The plate closes the rear of a robot's forearm and carries three motors of 12 kg each; 1,000 a year.

Datum: the forearm's aluminium end face, 160 × 444 mm, with the origin at its middle and y up. It has eight M8 threads at x = ±66, y = ±75 and ±150.

- The motors stand behind, at y = 0 and ±150. Each has a 130 mm square flange, a 110 × 4 pilot and M8 screws on a 145 circle. The outer two drive belts and slide 2.5 mm up and down in slotted flanges. The middle one drives a shaft straight through.
- A 6008 bearing (68 × 15) on the axis locates another shaft. Its front face lies 3 mm behind the datum.
- A bearing bridge stands in front, 114 mm across. It enters by 3 mm and is tapped M6 at (±47, ±11).
- A hose rail's spacer is held by a crosswise M8 × 45 screw at y = 241. Its end lies at x = -15.

The arm warms to 65 °C.

Everything on the middle axis is stacked in the thickness: 3 mm for the bridge's pilot, 15 for the bearing, 2 for a shoulder and 5 for the motor's pilot. That makes 25 mm, ample for motors of 12 kg.

Bridge, bearing and motor need bores in line with each other, and the rest is holes, so I mill the plate from 6061. A casting would still need all these cuts. The bearing's bore is 0.03 mm under size, but that alone doesn't hold the ring when the aluminium is warm. From 20 to 65 °C the plate outgrows the steel ring by 68 × 45 × 11.6e-6 = 0.035 mm, so by its fit alone the warm ring is loose by 0.005 mm. A tighter bore is no cure: at 67.95 mm, about two thirds of the 0.05 mm squeeze would reach the outer raceway, and 0.033 mm is all the play that even a C3 bearing has when cold. So the ring is also set in retaining compound, with the plate warmed to 55 °C. That opens the bore by 68 × 35 × 23.6e-6 = 0.056 mm, so the cold ring drops in with 0.026 mm to spare and scrapes none off, and the bore closes on it as it warms. The plate mustn't be much hotter: at 80 °C a gap of 0.017 mm stays round the warmed ring, and compound that sets in it squeezes the cold ring by 0.047 mm, nearly as hard as the tighter bore. The compound bridges the warm gap, which stays under 0.02 mm even for a ring at its lower limit, 0.013 mm under size.

The outer motors get plain 115 mm openings. Their 110 mm pilots can then slide 2.5 mm each way to tension the belts.

The M8 heads at y = ±150 lie partly under the motors' flanges, so all eight are sunk 9 mm. The bridge's M6 heads are sunk below the middle motor's pilot for the same reason.

The outline, 158 × 442 mm, follows the forearm's face. A lug 30 mm wide rises to y = 254 for the hose rail.

CAD program (build123d, mm):

```python
"""Motor plate."""

import math
from collections import namedtuple
from build123d import *

FOREARM_DROP = 55
FORE, AFT, LEFT, RIGHT, UP, DOWN = (1, 0, 0), (-1, 0, 0), (0, 1, 0), (0, -1, 0), (0, 0, 1), (0, 0, -1)
LEAD_IN = 0.8
WARM_FIT = 0.00045  # of the diameter: how far the bore for a steel ring is under size; at 65 C 6061 has outgrown steel by 0.00052, so the ring is bonded too
PITCH = {3: 0.5, 4: 0.7, 5: 0.8, 6: 1, 8: 1.25, 10: 1.5, 12: 1.75, 16: 2, 20: 2.5, 24: 3}
CLEAR = {3: 3.4, 4: 4.5, 5: 5.5, 6: 6.6, 8: 9, 10: 11, 12: 13.5, 16: 17.5, 24: 26}
CAP_HEAD = {3: (5.5, 2.5), 4: (7, 3), 5: (8.5, 4), 6: (10, 5), 8: (13, 6), 10: (16, 8), 12: (18, 10), 16: (24, 14)}  # ISO 4762 head and key
Holes = namedtuple("Holes", "name face spots d depth kind over pitch", defaults=("drill", 0, None))
Seat = namedtuple("Seat", "name face d height cored fit", defaults=(0, False))
PAD_CORNER = 25
Side = namedtuple("Side", "name face length height d")


def facing(origin, normal):
    """The plane at origin that looks along normal."""
    n = Vector(normal).normalized()
    x = Vector(LEFT if abs(n.X) > 0.9 else FORE)
    return Plane(origin, x_dir=x - n * x.dot(n), z_dir=n)


def shifted(plane, x=0, y=0, z=0, turn=0):
    return Plane(plane.location * Pos(x, y, z) * Rot(0, 0, turn))


def polar(r, angle, centre=(0, 0)):
    return centre[0] + r * math.cos(math.radians(angle)), centre[1] + r * math.sin(math.radians(angle))


def ring(pcd, count, start=0):
    return tuple(polar(pcd / 2, start + 360 * k / count) for k in range(count))


def grid(xs, ys):
    return tuple((x, y) for x in xs for y in ys)


def outline(points, plane=Plane.XY):
    """A polygon; a third number rounds that corner."""
    with BuildSketch(plane) as sketch:
        with BuildLine():
            Polyline(*[p[:2] for p in points], close=True)
        make_face()
        for x, y, radius in (p for p in points if len(p) == 3):
            fillet(sketch.vertices().sort_by_distance((x, y, 0))[0], radius)
    return sketch.sketch


def oblong(length, width, corner, plane=Plane.XY):
    with BuildSketch(plane) as sketch:
        RectangleRounded(length, width, corner)
    return sketch.sketch


def stadium(length, width, plane):
    """length: between the centres of its ends."""
    with BuildSketch(plane) as sketch:
        SlotCenterToCenter(length, width)
    return sketch.sketch


def turned(profile, plane=Plane.XY, mode=Mode.ADD):
    """Revolves a profile of (r, z) about the plane's normal."""
    half = Plane(plane.origin, x_dir=plane.x_dir, z_dir=-plane.y_dir)
    return revolve(outline(profile, half), Axis(plane.origin, plane.z_dir), mode=mode)


def raised(sketch, way, height, draft=0, mode=Mode.ADD):
    """Extrudes a sketch along way; with draft it narrows as it rises."""
    face = sketch.face()
    return extrude(face if face.normal_at().dot(Vector(way)) > 0 else -face, height, taper=draft, mode=mode)


def hole_profile(holes):
    r, top, depth = holes.d / 2, holes.over, holes.depth
    point = math.tan(math.radians(20 if holes.d < 30 else 31))  # carbide drills have a point of 140 degrees, the large twist drills one of 118
    if holes.kind == "flat":
        return [(0, top), (r, top), (r, -depth), (0, -depth)]
    if holes.kind == "drill" or holes.kind == "jig ream" and holes.d < 30:
        return [(0, top), (r, top), (r, -depth), (0, -depth - r * point)]
    core, deep = pilot_hole(holes)
    if holes.kind == "jig ream":
        return [(0, top), (r, top), (r, -depth), (core / 2, -depth), (0, -depth - core / 2 * point)]
    return [(0, top), (r, top), (r, -depth), (core / 2, -depth), (core / 2, -deep), (0, -deep - core / 2 * point)]


def pilot_hole(holes):
    """Size and depth of the drill that goes before a tap or reamer."""
    if holes.kind in ("ream", "jig ream"):
        return round(holes.d - (0.2 if holes.d <= 13 else 0.5), 1), holes.depth + 1
    pitch = holes.pitch or PITCH[holes.d]
    return round(holes.d - pitch + 0.01, 1), holes.depth + 2 * pitch


def machine(*features):
    """Cuts holes, seats, sides and pads out of the part that is being built."""
    for f in features:
        if isinstance(f, Holes):
            tool = turned(hole_profile(f), mode=Mode.PRIVATE)
            with Locations(f.face), Locations(*f.spots):
                add(tool, mode=Mode.SUBTRACT)
        elif isinstance(f, Seat):
            r = f.d / 2
            mouth = [(r, f.height - LEAD_IN), (r + LEAD_IN, f.height)] if f.fit else [(r, f.height)]
            turned([(0, 0), (r, 0), *mouth, (0, f.height)], f.face, Mode.SUBTRACT)
        elif isinstance(f, Side):
            raised(stadium(f.length, f.d, Plane(f.face.offset(f.d / 2).origin, x_dir=f.face.x_dir, z_dir=f.face.y_dir)), f.face.y_dir, f.height, mode=Mode.SUBTRACT)
        else:
            raised(oblong(f.length, f.width, PAD_CORNER, f.face), f.face.z_dir, f.height, mode=Mode.SUBTRACT)


Motor = namedtuple("Motor", "square length flange pilot screw holes shaft shaft_length")
SMALL = Motor(130, 230, 12, 110, 8, ring(145, 4, 45), 25, 33)
MOTOR_PILOT = 4
Bearing = namedtuple("Bearing", "bore od width")
B6008 = Bearing(40, 68, 15)
ARM_REAR = -245
ARM_TAIL = Plane((ARM_REAR, 0, -FOREARM_DROP), x_dir=RIGHT, z_dir=AFT)
BRIDGE_D = 114
BRIDGE_PILOT = 3
PLATE_SCREWS = Holes("Motor plate screws", ARM_TAIL, grid([-66, 66], [-150, -75, 75, 150]), 8, 22, "tap")
PLATE_T, MOTOR_PITCH = 25, 150


def screw_holes(face, spots, size, through, sunk=0):
    """Clearance holes, with counterbores if the heads are sunk."""
    return [*([Holes("Counterbores", face, spots, CAP_HEAD[size][0] + 1, sunk, "flat")] if sunk else []), Holes("Screw holes", face, spots, CLEAR[size], through + 1)]


BRIDGE_FOOT = facing((0, 0, -BRIDGE_PILOT), DOWN)
BRIDGE_SCREWS = Holes("Bridge screws", BRIDGE_FOOT, grid([-47, 47], [-11, 11]), 6, 12, "tap")
PLATE_HALF_WIDTH, PLATE_HALF_HEIGHT, PLATE_CORNER = 79, 221, 34
LUG_HALF, LUG_TOP, STAY_HEIGHT = 15, 254, 241
PLATE_OUTLINE = [(-PLATE_HALF_WIDTH, -PLATE_HALF_HEIGHT, PLATE_CORNER), (PLATE_HALF_WIDTH, -PLATE_HALF_HEIGHT, PLATE_CORNER), (PLATE_HALF_WIDTH, PLATE_HALF_HEIGHT, PLATE_CORNER),
                 (LUG_HALF, PLATE_HALF_HEIGHT, 10), (LUG_HALF, LUG_TOP, 4), (-LUG_HALF, LUG_TOP, 4), (-LUG_HALF, PLATE_HALF_HEIGHT, 10), (-PLATE_HALF_WIDTH, PLATE_HALF_HEIGHT, PLATE_CORNER)]
MOTOR_SPOTS = {"A4": MOTOR_PITCH, "A5": -MOTOR_PITCH, "A6": 0}
PLATE_BACK, BRIDGE_SUNK = Plane.XY.offset(PLATE_T), 6.5
BELT_TAKE_UP = 2.5  # the A4 and A5 motors slide so far in their slotted flanges: inward to take the belt on, outward to tension it
PLATE_OUTER = [*(Seat(f"{axis} motor opening", shifted(Plane.XY, 0, y, -0.5), SMALL.pilot + 2 * BELT_TAKE_UP, PLATE_T + 0.5, 0, True) for axis, y in MOTOR_SPOTS.items() if y),
               Seat("A6 motor pilot", PLATE_BACK.offset(-MOTOR_PILOT - 1), SMALL.pilot, MOTOR_PILOT + 1, 0, True), Seat("Coupling bore", Plane.XY.offset(-0.5), 62, PLATE_T - MOTOR_PILOT),
               Holes("Motor screws", PLATE_BACK, [(u, y + v) for y in MOTOR_SPOTS.values() for u, v in SMALL.holes], SMALL.screw, 16, "tap"),
               *screw_holes(PLATE_BACK.offset(-MOTOR_PILOT - 1), BRIDGE_SCREWS.spots, BRIDGE_SCREWS.d, PLATE_T - MOTOR_PILOT - 1 - BRIDGE_PILOT, BRIDGE_SUNK),
               *screw_holes(PLATE_BACK, PLATE_SCREWS.spots, 8, PLATE_T, 9)]
# The 6008's outer ring is set in its bore with retaining compound, with the plate warmed to 55 C
PLATE_INNER = [Seat("Bridge pilot", facing((0, 0, BRIDGE_PILOT), DOWN), BRIDGE_D, BRIDGE_PILOT, 0, True),
               Seat("A5 shaft bearing", facing((0, 0, BRIDGE_PILOT + B6008.width), DOWN), round(B6008.od * (1 - WARM_FIT), 2), B6008.width, 0, True)]
PLATE_STAY = Holes("Rail stay", facing((LUG_HALF, STAY_HEIGHT, PLATE_T / 2), FORE), [(0, 0)], CLEAR[8], 2 * LUG_HALF + 1)

with BuildPart() as plate:
    raised(outline(PLATE_OUTLINE), UP, PLATE_T)
    machine(*PLATE_OUTER, *PLATE_INNER, PLATE_STAY)

result = plate.part
```
